This plate is the floor of a three-wheel omnidirectional robot base, 300 a year, used indoors. Measured from its centre, x right as seen from the front, y rearward, the wheels point to the front and 120° either way, and their rollers begin 270 mm out. On each wheel's line stand a motor plate centred at 174 mm (three M4 at 25 mm pitch), a bearing block 60 wide from 221 to 245 mm (four M5 on 44 x 12), and two posts at 210 mm, 66.5 either side (M5). Two 4 mm dowels, 28 apart, under plate and block must line up their shafts. Each wheel pushes up with 220 N, 300 mm out.

Pillars carry the boards: M3 on 78 x 78 about (-12, 110.5), on 80 x 64 about (80, 148), and on 46 x 49 about (133, 44.5) in axes turned -30°; M2.5 on 86 x 58 about (-136, 61.5) in axes turned +30°.

The plate has to locate three drives and carry the wheels' bending. At a block's inner edge that is 220 N × 79 mm = 17.4 N m. Counting only the block's 60 mm width, 4 mm of 6061-T6 sees 17,400 / 160 = 109 MPa, under half its yield.

The outline is a hexagon with three 152 mm edges 247 mm out, so each of these lies 2 mm past its block and 23 mm short of the rollers. Corners have a 10 mm radius. At 300 a year, laser cutting gives this outline without tooling.

The laser is not accurate enough for the dowels, so their twelve holes are reamed to 4.05 mm. Screws for posts, blocks and motor plates pass through clearance holes from below. The sixteen pillar holes are tapped straight into the plate: 4 mm gives eight turns of M3, enough for a board. Two 94 x 4 slots take straps, and ten 3.4 mm holes stay free.

The model, in CadQuery:

```python
"""Bottom deck."""

import math
import cadquery as cq

DECK_T = 4
DECK_STATION, DECK_EDGE, DECK_CORNER = 247, 152, 10  # the short edges: their station, length and corner radius
POST_STATION = 210
POST_SPAN = 133
STRAP_SLOT, STRAP_AT = (94, 4), (137, 5)  # in a side bay
SPARE_HOLES = [(111, -124), (134, -82), (95, -56), (108, -7)]  # on both sides, at x and -x
JACK_AT = (155, -75)
CLEAR = {2.5: 2.9, 3: 3.4, 4: 4.5, 5: 5.5}
BLOCK_STATION = 221
BLOCK_T = 24
BLOCK_FEET = (44, 12)
MOUNT_STATION = 170
MOUNT_T = 8
MOUNT_FOOT_PITCH = 25
DOWEL_PITCH = 28
DOWEL_HOLE = 4.05
RIGHT_BAY, LEFT_BAY = -30, 30  # x is square to that side's long edge
DRIVER_HOLES = (46, 49)
DRIVER_AT = (133, 44.5)
CONTROL_HOLES = (78, 78)
CONTROL_AT = (-12, 110.5)
POWER_HOLES = (80, 64)
POWER_BOARD_AT = (80, 148)
COMPUTER_AT = (-183, 15.5)
COMPUTER_HOLES = [(x, y) for x in (4, 90) for y in (17, 75)]  # Jetson Nano, 86 x 58
SIDES = (-1, 1)


def turned(point, angle):
    x, y = point
    c, s = math.cos(math.radians(angle)), math.sin(math.radians(angle))
    return (x * c - y * s, x * s + y * c)


def corners(size, centre=(0, 0)):
    return [(centre[0] + i * size[0] / 2, centre[1] + j * size[1] / 2) for i in SIDES for j in SIDES]


def at_wheels(points):
    """Points given as (across, station), at each of the three wheels."""
    return [turned((across, -station), 120 * k) for k in range(3) for across, station in points]


def on_both_sides(points):
    return sorted({(s * x, y) for x, y in points for s in SIDES})


def in_bay(bay, points):
    return [turned(p, bay) for p in points]


POST_HOLES = at_wheels([(s * POST_SPAN / 2, POST_STATION) for s in SIDES])
BLOCK_HOLES = at_wheels(corners(BLOCK_FEET, (0, BLOCK_STATION + BLOCK_T / 2)))
MOUNT_HOLES = at_wheels([(i * MOUNT_FOOT_PITCH, MOUNT_STATION + MOUNT_T / 2) for i in (-1, 0, 1)])
FOOT_STATIONS = (MOUNT_STATION + MOUNT_T / 2, BLOCK_STATION + BLOCK_T / 2)
DOWEL_HOLES = at_wheels([(s * DOWEL_PITCH / 2, station) for station in FOOT_STATIONS for s in SIDES])
DRIVER_PILLARS = in_bay(RIGHT_BAY, corners(DRIVER_HOLES, DRIVER_AT))
BOARD_PILLARS = DRIVER_PILLARS + corners(CONTROL_HOLES, CONTROL_AT) + corners(POWER_HOLES, POWER_BOARD_AT)
COMPUTER_PILLARS = in_bay(LEFT_BAY, [(COMPUTER_AT[0] + x, COMPUTER_AT[1] + y) for x, y in COMPUTER_HOLES])
BOTTOM_TAPS = {3: BOARD_PILLARS, 2.5: COMPUTER_PILLARS}


def deck_blank():
    """The hexagon with the strap slots, the post holes and eight of the free holes."""
    return (
        cq.Workplane("XY")
        .polyline(at_wheels([(s * DECK_EDGE / 2, DECK_STATION) for s in SIDES]))
        .close()
        .extrude(DECK_T)
        .edges("|Z")
        .fillet(DECK_CORNER)
        .faces(">Z")
        .workplane(origin=(0, 0, 0))
        .pushPoints(in_bay(RIGHT_BAY, [STRAP_AT]))
        .slot2D(*STRAP_SLOT, angle=90 + RIGHT_BAY)
        .cutBlind(-DECK_T)
        .pushPoints(in_bay(LEFT_BAY, [(-STRAP_AT[0], STRAP_AT[1])]))
        .slot2D(*STRAP_SLOT, angle=90 + LEFT_BAY)
        .cutBlind(-DECK_T)
        .pushPoints(POST_HOLES)
        .hole(CLEAR[5])
        .pushPoints(on_both_sides(SPARE_HOLES))
        .hole(CLEAR[3])
    )


def make_bottom_deck():
    deck = (
        deck_blank()
        .faces(">Z")
        .workplane(origin=(0, 0, 0))
        .pushPoints(BLOCK_HOLES)
        .hole(CLEAR[5])
        .pushPoints(MOUNT_HOLES)
        .hole(CLEAR[4])
        .pushPoints(DOWEL_HOLES)
        .hole(DOWEL_HOLE)
        .pushPoints(on_both_sides([JACK_AT]))
        .hole(CLEAR[3])
    )
    for size, spots in BOTTOM_TAPS.items():
        deck = deck.pushPoints(spots).hole(size)
    return deck


result = make_bottom_deck()
```
